The last housing of a robot's wrist is a 56 mm barrel, cut open at front and top so that its drive can be reached. Close that opening against splashes and knocks; 1,000 a year.

Datum: barrel axis, z up, front toward −y.
- The opening's edge runs level at z = −25.5 across the front, up both sides, which lean from y = −7.9 at the foot to y = −7.2 at z = 25.3, and slants back to y = 15, z = 33.8, where it stays level. The corners at the foot and the top of the sides are rounded to a radius of 4 mm.
- Foam on the edge, 1.5 mm, to be pressed to 1.
- Drive inside: 49.8 mm round up to z = 15, then a circuit board 46 mm round up to z = 23.6, and a plate 44 mm round whose top lies at z = 30.9, with M2 threads at y = ±12. A brake magnet reaches z = 31 at radius 21.5.
- A glossy strip is glued to the front: 17 wide, 1 thick, z −16 to 19, outer radius 27.8, its two lower corners rounded to a radius of 4.

Service staff remove it often.

The outline follows the opening, 1 mm off its edge, so the foam ends at the right squeeze all along.

The cap is black ABS, moulded along the barrel's axis. Inside, the skirt narrows from 51.2 to 50.4 mm. That gives half a degree of draft and still leaves 0.3 mm round the drive. Most walls are 2 to 2.5 mm. The top rises to z = 41.

It is removed often, so screws hold it, not snaps. Two bosses of 8 mm stand on the drive's plate at y = ±12. They stop there, and tightening can't crush the foam further. Each has a 2 mm floor under its washer, in a pocket open to the top.

The strip lies in a recess with 0.1 mm of play at its sides and foot. Above the strip the recess runs on for 2.5 mm, to z = 21.5. It faces sideways, so a slide in the mould forms it. Behind it at least 1.3 mm of wall is left.

The model, in FreeCAD:

```python
"""Wrist 2 cap."""

import math

import FreeCAD as App
import Part
from FreeCAD import Vector


def sin(angle):
    return math.sin(math.radians(angle))


def cos(angle):
    return math.cos(math.radians(angle))


def polar(radius, angle):
    return radius * cos(angle), radius * sin(angle)


CLEARANCE = {2: 2.4, 2.5: 2.9, 3: 3.4, 4: 4.5, 5: 5.5, 6: 6.6}
SHEET = 2.28
BOARD = 1.6


def circle_of(pcd, count, start=0):
    return [polar(pcd / 2, start + k * 360 / count) for k in range(count)]


SMALL_LENGTH = 73
REAR_STACK = 16
SMALL_BACK = SMALL_LENGTH - REAR_STACK  # the rear face of the carrier
PILLAR = 7
PLATE_PILLAR = 5
PLATE_Z = PILLAR + BOARD + PLATE_PILLAR
CAP_SCREW = 2
CAP_SCREWS = circle_of(24, 2)
CAP_FLOOR = 2
CAP_WASHER = (5, 2.2, 0.3)

TOOL_D = 56
TOOL_FACE_Z = -42
J6_SEAT = App.Placement(Vector(0, 0, TOOL_FACE_Z), App.Rotation(Vector(0, 0, 1), 90))  # the module in its housing
CAP_GAP = 1
WINDOW_Y, WINDOW_Z, WINDOW_KNEE, WRIST_TOP = -7.5, -25.5, 25.3, 33.8  # wrist 2: the cap's seam
LEDGE_Z, VISOR_Z, HAT_D, HAT_TOP, CROWN_D, CROWN_TOP = (19, 36.5), 21.5, 52, 38.5, 35, 41
INSERT_WIDTH, INSERT_Z, INSERT_R, INSERT_WALL = 17, (-16, 19), 27.8, 1


def broken(corners):
    """A turned outline (diameter, z), with the corners that carry a third figure chamfered by it."""
    out = []
    for k, (d, z, *edge) in enumerate(corners):
        for other in (corners[k - 1], corners[(k + 1) % len(corners)]) if edge else ():
            run = math.hypot((other[0] - d) / 2, other[1] - z)
            out.append((d + (other[0] - d) * edge[0] / run, z + (other[1] - z) * edge[0] / run))
        out += [] if edge else [(d, z)]
    return out


def polygon(points):
    return Part.makePolygon(points + points[:1])


def revolved(corners):
    outline = polygon([Vector(d / 2, 0, z) for d, z in broken(corners)])
    return Part.Face(outline).revolve(Vector(0, 0, 0), Vector(0, 0, 1), 360)


def across(points, half):
    """An outline in y and z, extruded both ways along x."""
    outline = polygon([Vector(-half, y, z) for y, z in points])
    return Part.Face(outline).extrude(Vector(2 * half, 0, 0))


def holes(points, corners, at):
    shape = revolved(corners)
    return [shape.transformed((at * App.Placement(Vector(x, y, 0), App.Rotation())).toMatrix()) for x, y in points]


def cap_bosses(cap, seat, top):
    """Two screws hold a wrist cap on its module's end plate."""
    plate = SMALL_BACK + PLATE_Z + SHEET
    bosses = holes(CAP_SCREWS, [(0, plate), (8, plate), (8.4, top - 1), (0, top - 1)], seat)
    cap = cap.multiFuse(bosses).removeSplitter()
    for hole in holes(CAP_SCREWS, [(0, plate - 1), (CLEARANCE[CAP_SCREW], plate - 1), (CLEARANCE[CAP_SCREW], plate + CAP_FLOOR), (CAP_WASHER[0] + 0.3, plate + CAP_FLOOR), (CAP_WASHER[0] + 0.6, top + 2), (0, top + 2)], seat):
        cap = cap.cut(hole)
    return cap


def inset(points, gap):
    """A counterclockwise outline, moved inward by the gap."""
    out = []
    for k, (y, z) in enumerate(points):
        before, after = points[k - 1], points[(k + 1) % len(points)]
        run_1 = math.hypot(y - before[0], z - before[1])
        run_2 = math.hypot(after[0] - y, after[1] - z)
        n1 = (before[1] - z) / run_1, (y - before[0]) / run_1
        n2 = (z - after[1]) / run_2, (after[0] - y) / run_2
        reach = gap / (1 + n1[0] * n2[0] + n1[1] * n2[1])
        out.append((y + reach * (n1[0] + n2[0]), z + reach * (n1[1] + n2[1])))
    return out


def window_space(gap):
    """Wrist 2, in y and z: the cap's side of its seam, which runs under its skirt, up its sides and over the back."""
    side = inset([(-47, WINDOW_Z), (WINDOW_Y - 0.4, WINDOW_Z), (WINDOW_Y + 0.3, WINDOW_KNEE), (15, WRIST_TOP), (47, WRIST_TOP), (47, 62), (-47, 62)], gap)
    space = across(side, 45)
    # the gap tightens the outer corner and widens the inner one
    for (y, z), radius in ((side[1], 4 - gap), (side[2], 4 + gap)):
        corner = Vector(0, y, z)
        space = space.makeFillet(radius, [e for e in space.Edges if e.CenterOfMass.distanceToPoint(corner) < 0.001])
    return space


WRIST_2_SKIRT = [(0, WINDOW_Z), (TOOL_D + 0.2, WINDOW_Z), (TOOL_D - 1, HAT_TOP - 1, 0.8), (0, HAT_TOP - 1)]
WRIST_2_HAT = [(0, 10), (HAT_D + 0.6, 10), (HAT_D, HAT_TOP, 1.6), (CROWN_D + 2, HAT_TOP + 0.2), (CROWN_D - 2, CROWN_TOP - 0.6), (0, CROWN_TOP)]
WRIST_2_HOLLOW = [(0, WINDOW_Z - 1), (51.2, WINDOW_Z - 1), (50.4, 16), (48.2, 19), (47.6, HAT_TOP - 2.2, 0.8), (CROWN_D, HAT_TOP - 2), (CROWN_D - 4, CROWN_TOP - 2.8), (0, CROWN_TOP - 2.2)]


def insert_recess(play=0.1):
    """Room for the glossy strip on the cap's front."""
    width, bottom = INSERT_WIDTH + 2 * play, INSERT_Z[0] - play
    recess = Part.makeBox(width, 45, VISOR_Z - bottom, Vector(-width / 2, -45, bottom))
    recess = recess.makeFillet(4 + play, [e for e in recess.Edges if abs(e.Length - 45) < 0.001 and e.CenterOfMass.z < bottom + 0.001])
    return recess.cut(Part.makeCylinder(INSERT_R - INSERT_WALL, HAT_TOP - WINDOW_Z, Vector(0, 0, WINDOW_Z)))


def wrist_2_cap_body():
    # the slanted ledge
    ledge = across([(-TOOL_D / 2 - 2, LEDGE_Z[0] - 1), (12, LEDGE_Z[1]), (40, LEDGE_Z[1]), (40, 50), (-TOOL_D / 2 - 2, 50)], TOOL_D)
    body = revolved(WRIST_2_SKIRT).cut(ledge.cut(visor()))
    body = body.fuse(revolved(WRIST_2_HAT)).removeSplitter()
    return body.common(window_space(CAP_GAP))


def visor():
    """The tab that the ledge leaves standing above the insert, with a draft of 1 degree."""
    height = HAT_TOP - 10
    sections = []
    for z, draft in ((10, 0), (HAT_TOP, height * math.tan(math.radians(1)))):
        x, y = (INSERT_WIDTH + 1.6) / 2 - draft, 16 / 2 - draft
        middle = -TOOL_D / 2
        sections.append(polygon([Vector(-x, middle - y, z), Vector(x, middle - y, z), Vector(x, middle + y, z), Vector(-x, middle + y, z)]))
    return Part.makeLoft(sections, True, True)


def make_wrist_2_cap():
    top = CROWN_TOP - 0.5 - TOOL_FACE_Z
    cap = wrist_2_cap_body()
    cap = cap.cut(revolved(WRIST_2_HOLLOW))
    cap = cap.cut(insert_recess())
    return cap_bosses(cap, J6_SEAT, top)


result = make_wrist_2_cap()
Part.show(result)
```
